- Needed: 150 a year of the upper surface for a drone's removable starboard wing panel.
- Datum: the point where the wing's leading edges meet; x outboard to starboard, y aft.
- Extent: x = 464.5 to 1,399. Leading edge swept 29.5°, chord 506 falling to 316, crown 30 falling to 10 above the chord plane. A lower skin meets it at that plane.
- An elevon fills the trailing edge from x = 886 to 1,386. It turns 25° each way about a hinge at 76% of the chord; its round nose has a radius of 8.4 inboard and 4.9 outboard.
- A servo is fitted from above through a 60 x 62 opening in its frame, centred at x = 953, y = 751 and turned 22.4° with the hinge.
- A 5.8 mm navigation light stands at x = 1,393, y = 903.
- Ribs and a foam grid, with cells up to 20 wide along the chord, support it. Two kinds of gap are wider: the spar's channel, open to this skin from x = 468 to 880 and 25 wide along the chord, and the windows for fittings beside the ribs, up to 50 wide. Compression is at most 3.4 MPa, plus 15 K of sunshine.

A surface almost a metre long with a gentle double taper suits thermoforming: one tool, no undercut above the chord plane, and a router for the openings. I use 0.5 mm polycarbonate. Over cells 17.8 mm wide, square to the 27° spar line, it buckles at about 7.2 MPa. Gust and sunshine together ask 5.7. The cells hold, but the wider gaps, left open, don't: over the spar's channel, 22.2 mm wide square to the spar, the skin buckles at about 4.6 MPa, and over the widest window, 44.6 mm, at about 1.2. So I ask the foam core's designer for loose fillers of the same foam. One is a strip that lies on the spar along the whole channel, 22 mm wide, 462 long, and about 12 high inboard, falling to 3 outboard. The others are blocks that fill the windows, cut out for the fittings and leads but closed above them. All are bonded in flush with the core before this skin is bonded on, and the skin is bonded to them too. That leaves no gap wider than 20 mm along the chord, so the 7.2 MPa of the cells holds there as well. The skin's own shape needs no change for them.

The elevon's cut-out starts at 74.5% of the chord. That puts the skin's edge about 6 mm ahead of the hinge inboard and 5 mm outboard, where it just reaches over the front of the elevon's round nose. As the nose turns about its own centre, it keeps its distance from the edge at any angle. The ends leave 2.5 mm.

The servo's opening matches its frame, 60 x 62 mm with 4 mm corners, so the frame's flange can be bonded under the rim and stiffen it. The light gets a plain 6 mm hole.

The part in CadQuery (millimetres):

```python
"""Starboard upper skin. Here x points to port from the brief's datum, so the finished skin lies at negative x."""

import math
import cadquery as cq

EDGE_BOND = 0.15  # glue line between the edges of two shells
SEAM = 0.5  # gap between skins
SWEEP = 29.5
HALF_SPAN = 1400
CHORDS = (600, 316)  # at the middle and at the tip
DEPTHS = (54, 15)
EDGE_R = 2.5  # the trailing edge's round, and the least one at the nose
CAMBER = 1.7
STATIONS = (0, 0.0003, 0.0012, 0.004, 0.01, 0.025, 0.05, 0.1, 0.18, 0.3, 0.45, 0.6, 0.75, 0.88, 1)
SKIN = 0.5
JOINT_X, TIP_X = 464, 1399
ELEVON_X = (886, 1386)
ELEVON_GAP = 2.5
CUT_U, HINGE_U = 0.745, 0.76
HORN_AT = 14
ROD_L = 80
BAY_AT = (HORN_AT + 22, -ROD_L - 9)
BAY_SIZE = (60, 62)
LIGHT_U = 0.36
LIGHT_X = 1393


def tan(angle):
    return math.tan(math.radians(angle))


def foil(x, u, side, inset=0.0):
    """A point of the upper (1) or lower (-1) side at the share u of the chord, inset under the surface."""
    ends = []
    for k in (0, 1):
        def core(t):
            s = t * t
            half = 5 * (0.2969 * t - 0.126 * s - 0.3516 * s**2 + 0.2843 * s**3 - 0.1036 * s**4)  # NACA four-digit thickness
            return cq.Vector(
                k * HALF_SPAN,
                k * HALF_SPAN * tan(SWEEP) + EDGE_R + s * (CHORDS[k] - 2 * EDGE_R),
                (DEPTHS[k] - 2 * EDGE_R) * (CAMBER * s * (1 - s) ** 2 + side * half),
            )

        t = math.sqrt(u)
        way = (core(t + 1e-5) - core(t - 1e-5)).normalized()
        ends.append(core(t) + cq.Vector(0, -way.z, way.y) * (side * (EDGE_R - inset)))
    return ends[0] + (ends[1] - ends[0]) * (x / HALF_SPAN)


def mean_line(x, u):
    return (foil(x, u, 1, EDGE_R) + foil(x, u, -1, EDGE_R)) * 0.5


def wing_section(x, inset):
    round_nose = [(u, 1) for u in STATIONS[::-1]] + [(u, -1) for u in STATIONS[1:]]
    points = [foil(x, u, side, inset) for u, side in round_nose]
    tail = mean_line(x, 1) + cq.Vector(0, EDGE_R - inset, 0)
    return cq.Wire.assembleEdges([
        cq.Edge.makeSpline(points, parameters=[1 - side * u**0.6 for u, side in round_nose]),
        cq.Edge.makeThreePointArc(points[-1], tail, points[0]),
    ])


def wing(x0, x1, inset=0.0):
    return cq.Workplane(obj=cq.Solid.makeLoft([wing_section(x, inset) for x in (x0, x1)], True))


HINGE_ENDS = [mean_line(x, HINGE_U) for x in ELEVON_X]
HINGE_WAY = HINGE_ENDS[1] - HINGE_ENDS[0]
ELEVON_UP = HINGE_WAY.cross(mean_line(sum(ELEVON_X) / 2, 1) - HINGE_ENDS[0]).normalized()
ELEVON_WAY = cq.Vector(1, 0, 0) - ELEVON_UP * ELEVON_UP.x  # along the span
HINGE = cq.Plane(HINGE_ENDS[0], HINGE_WAY, ELEVON_UP)  # x along the hinge
HINGE_SWEEP = math.degrees(HINGE_WAY.getAngle(ELEVON_WAY))
CUTOUT_X = (ELEVON_X[0] - ELEVON_GAP, ELEVON_X[1] + ELEVON_GAP)
LIGHT = foil(LIGHT_X, LIGHT_U, 1)


def elevon_cutout():
    front = [foil(x, CUT_U, 1, EDGE_R) for x in CUTOUT_X]
    back = [mean_line(x, 1) + cq.Vector(0, 10, 0) for x in CUTOUT_X[::-1]]
    return (
        cq.Workplane("XY")
        .polyline([(p.x, p.y) for p in front + back])
        .close()
        .extrude(DEPTHS[0])
        .edges("|Z")
        .fillet(1.6)
    )


BAY = HINGE.toWorldCoords(BAY_AT)


def servo_opening():
    return (
        cq.Workplane("XY")
        .rect(*BAY_SIZE)
        .extrude(DEPTHS[0])
        .edges("|Z")
        .fillet(4)
        .rotate((0, 0, 0), (0, 0, 1), HINGE_SWEEP)
        .translate((BAY.x, BAY.y, 0))
    )


PANEL_SKIN_X = (JOINT_X + SEAM, TIP_X)


def make_port_upper_skin():
    x0, x1 = PANEL_SKIN_X
    upper_half = cq.Workplane("XY", origin=(0, 0, EDGE_BOND / 2)).box(
        4 * HALF_SPAN, 4 * HALF_SPAN, 2 * DEPTHS[0], centered=(True, True, False)
    )
    light_hole = cq.Workplane("XY").center(LIGHT.x, LIGHT.y).circle(6 / 2).extrude(DEPTHS[0])
    return (
        wing(x0, x1)
        .cut(wing(x0 - 1, x1 + 1, SKIN))
        .intersect(upper_half)
        .cut(light_hole)
        .cut(servo_opening())
        .cut(elevon_cutout())
    )


result = make_port_upper_skin().mirror("YZ")
```
